To change a track on our beach tractor, the outer half of the idler wheel must pull off while the inner half stays on its axle. This note is for the inner half's hub; 80 a year.

Distances run from the track's middle plane, inward negative. A sheet-steel wheel disc, 4 mm thick with a 58.4 mm hole, is welded on with its face at -33. A 25 x 47 x 12 bearing sits from -39 to -27. The outer hub is 63 mm outside. It has a smooth 53 mm socket from -18 to +19, and an M6 set screw at 0, fitted with thread lock, that must hold the two together. The axle is 25 mm.

Track tension reaches 3.7 kN, half on each disc, acting about 20 mm outside each bearing. The joint must stay straight under that, come apart by hand after a season in salt water, and keep the sea out.

What keeps two half hubs straight is a long overlap, so this half carries a 36 mm spigot, from -18 to +18. At 52.95 mm it has 0.05 mm of play in the socket. Over 36 mm that allows less than 0.1 degree of tilt.

The hub is turned from S355 hollow bar with a 43 mm bore, which clears the axle. The two hubs meet on the 63 mm shoulder at -18. The spigot ends 1 mm short of the socket's floor, so only one pair of faces locates them.

Two grooves, both 49.8 mm at the floor, cut the spigot. One at -12 takes a 2 mm O-ring, squeezed to 1.6 mm. The other, 7 mm wide at the middle, gives the set screw a seat below the surface, so its burr can't jam the socket.

The O-ring stops only what comes in at the shoulder. The set screw's hole opens behind it, so the thread lock must also seal that thread, and is put on fresh each time the joint is closed.

Left dry, the joint would not come apart by hand after a season: between the shoulder and the O-ring's groove nearly 5 mm of the steel fit stays wet, and rust would fill its 0.05 mm of play. Paint would fill it too, so the spigot is masked when the hub is painted, and the outer hub's designer is asked to keep the socket bare over its whole 37 mm. At assembly, at every track change and before each season, both are wiped clean, and the spigot then gets waterproof grease, from the shoulder to the set screw's groove only. Beyond that groove it stays clean, because the screw's hole slides over it there, and old grease in the socket's mouth would be carried there too. The screw's thread is kept clean of grease, so that the thread lock cures.

The disc sits on a 58 mm pilot against the 63 mm shoulder. The bearing's seat is bored to size after that weld, true to the spigot, because welding pulls the ring out of round.

The part in CadQuery (millimetres):

```python
"""Idler hub. The idler's inner half, which stays on its axle when the track is changed."""

import cadquery as cq

WEB_HALF = 33
B6005 = (25, 47, 12, 32)
SEAT_PRESS = 0.02  # a hub's seat under its bearing, N7
IDLER_HUB_HALF, IDLER_HUB_D, IDLER_PILOT, IDLER_SEAT_DEPTH = 40, 63, 58, B6005[2] + 1
IDLER_JOINT = 18
IDLER_SPIGOT = 52.95  # masked from paint; waterproof grease from the shoulder to the set screw's groove, none beyond
HUB_O_RING_Z = -12
HUB_GROOVE_D = 49.8
HUB_SET_GROOVE_W = 7  # the seat of an M6 set screw, which gets fresh thread lock at each closing
O_GROOVE_W = 2.7


def half_section(points):
    """Half the section of a turned piece, through corners (diameter, z), or (diameter, z, chamfer)."""
    corners = [cq.Vector(p[0] / 2, p[1]) for p in points]
    outline = []
    for i, (point, corner) in enumerate(zip(points, corners)):
        if len(point) == 3:
            for neighbour in (corners[i - 1], corners[(i + 1) % len(corners)]):
                outline.append(corner + (neighbour - corner).normalized() * point[2])
        else:
            outline.append(corner)
    return cq.Workplane("XZ").polyline(outline).close()


def groove(d, floor, start, width):
    """The corners of a square groove in a shaft, for half_section."""
    return [(d, start), (floor, start), (floor, start + width), (d, start + width)]


def hub_end(half, d, pilot, ring, seat_depth):
    """The corners of a wheel hub's upper end: the dish's shoulder and pilot, and the bearing's seat."""
    seat = ring - SEAT_PRESS
    return [(d, WEB_HALF, 0.5), (pilot, WEB_HALF), (pilot, half, 0.5), (seat, half, 0.5), (seat, half - seat_depth), (ring - 4, half - seat_depth)]


def lower_end(corners):
    return [(p[0], -p[1], *p[2:]) for p in corners[::-1]]


IDLER_HUB_END = hub_end(IDLER_HUB_HALF, IDLER_HUB_D, IDLER_PILOT, B6005[1], IDLER_SEAT_DEPTH)

bore = IDLER_HUB_END[-1][0]
hub = half_section([
    *lower_end(IDLER_HUB_END), (IDLER_HUB_D, -IDLER_JOINT, 0.5), (IDLER_SPIGOT, -IDLER_JOINT), *groove(IDLER_SPIGOT, HUB_GROOVE_D, HUB_O_RING_Z - O_GROOVE_W / 2, O_GROOVE_W),
    *groove(IDLER_SPIGOT, HUB_GROOVE_D, -HUB_SET_GROOVE_W / 2, HUB_SET_GROOVE_W), (IDLER_SPIGOT, IDLER_JOINT, 1), (bore, IDLER_JOINT, 0.5),
]).revolve(360, (0, 0, 0), (0, 1, 0))

result = hub
```
